- Carries battery and controller inside a hollow aluminium body, slides in from the rear, and leads the controller's heat into the floor.
- Datum: middle of the body; x across, y to the rear.
- Room: 94 wide at the floor, 426 long.
- Floor holes, 6.6 across, for M6 screws from below: (±18, −77), (±18, −113), (0, 8).
- Battery: 76 × 142 × 68, 1.45 kg, centred at y 112, in foam squeezed to 2 mm. Its strap is held at (0, 26) and (0, 198), 6 above the tray's upper face; its last foot ends at y 205.
- Controller: 78 × 180, centred at y −112, 8 above the upper face; M3 screws at x ±34, y −197, −134, −74, −27.
- Heat block, 56 × 40, lies on the tray at y −50; M3 threads at x ±20.
- Jolts of outdoor driving.
- 1,000 a year.

Heat has to cross this piece into the floor, so it is aluminium and lies flat on it. 5052-H32 also folds well. The tray is laser-cut from 2 mm sheet and both long sides are folded up, which keeps it straight while it is drawn out with the battery on it.

The inside width is 80: the 76 mm pack plus 2 mm of squeezed foam at each side. The 78 mm board fits between the same sides. Outside that makes 84, with 5 mm free at each side of the body. The length of 410 ends level with the strap's last foot and leaves 8 mm at each end. The sides are 16 high.

All threads are pressed-in inserts, because 2 mm of sheet is too thin to tap: eight 4.2 mm holes for the board's standoffs, two of 7.1 for the strap's, five of 8.7 for M6 nuts. The board's eight holes end only 1.9 mm from the start of the bend; if the laser cut them at full size, folding would pull them out of round and the standoffs would sit badly. So they are laser-cut at 3 mm and drilled to 4.2 after folding. The model shows the finished tray, and the flat pattern for the laser takes 3 mm for these eight. The heat block's two screws are countersunk from below, so that nothing lifts the tray off the floor.

The model, in FreeCAD:

```python
"""Electronics tray."""

import math
import FreeCAD as App
import Part
from FreeCAD import Vector

CLEAR = {3: 3.4, 4: 4.5, 5: 5.5, 6: 6.6, 8: 9}  # ISO 273 clearance holes
SINK = 2.24  # ISO 10642 head, in thread diameters
FOAM_GAP = 2
TOWER_Y = -95
CLAMP_R = 25.5
TRAY, TRAY_SIDE = (84, 410, 2), 16
BATTERY = (76, 142, 68)
BATTERY_Y = 112
STRAP_T = TRAY[2]
STRAP_FOOT = 18
BOARD_Y = -112
BOARD_SCREWS = [(x, y) for x in (-34, 34) for y in (-85, -22, 38, 85)]
BRIDGE_Y = 62
HEAT_SCREWS = 40
HEAT_Y = BOARD_Y + BRIDGE_Y


def polar(radius, angle):
    return radius * math.cos(math.radians(angle)), radius * math.sin(math.radians(angle))


def rounded_block(width, length, bottom, top, radius):
    """A block with its two long bottom edges rounded."""
    block = Part.makeBox(width, length, top - bottom, Vector(-width / 2, -length / 2, bottom))
    edges = [e for e in block.Edges
             if abs(e.CenterOfMass.z - bottom) < 1e-6 and abs(e.CenterOfMass.x) > 1e-6]
    return block.makeFillet(radius, edges)


CLAMP_SCREWS = [polar(CLAMP_R, 45 + 90 * k) for k in range(4)]
TRAY_SCREWS = [*[(x, TOWER_Y + y) for x, y in CLAMP_SCREWS], (0, 8)]  # M6 nuts, over the holes in the floor
STRAP_SPAN = BATTERY[1] + 2 * FOAM_GAP
STRAP_SCREWS_Y = [BATTERY_Y + e * (STRAP_SPAN / 2 + STRAP_T + STRAP_FOOT - 7) for e in (-1, 1)]
STRAP_NUTS, HEAT_NUTS = [(0, y) for y in STRAP_SCREWS_Y], [(s * HEAT_SCREWS / 2, HEAT_Y) for s in (-1, 1)]
TRAY_STANDOFFS = [(x, BOARD_Y + y) for x, y in BOARD_SCREWS]
STANDOFF_HOLE = {3: 4.2, 4: 7.1, 6: 8.7}  # finished; those of 4.2 lie near the bends, and are laser-cut at 3 and drilled after folding

wide, long, t = TRAY
tray = rounded_block(wide, long, 0, TRAY_SIDE, 2 * t)
tray = tray.cut(rounded_block(wide - 2 * t, long, t, TRAY_SIDE, t))

holes = []
for size, places in ((3, TRAY_STANDOFFS), (4, STRAP_NUTS), (6, TRAY_SCREWS)):
    for x, y in places:
        holes.append(Part.makeCylinder(STANDOFF_HOLE[size] / 2, t + 2, Vector(x, y, -1)))
for x, y in HEAT_NUTS:
    head = 3 * SINK / 2
    holes.append(Part.makeCylinder(CLEAR[3] / 2, t + 2, Vector(x, y, -1)))
    holes.append(Part.makeCone(head, 0, head, Vector(x, y, 0)))
tray = tray.cut(holes).removeSplitter()

result = tray
Part.show(result)
```
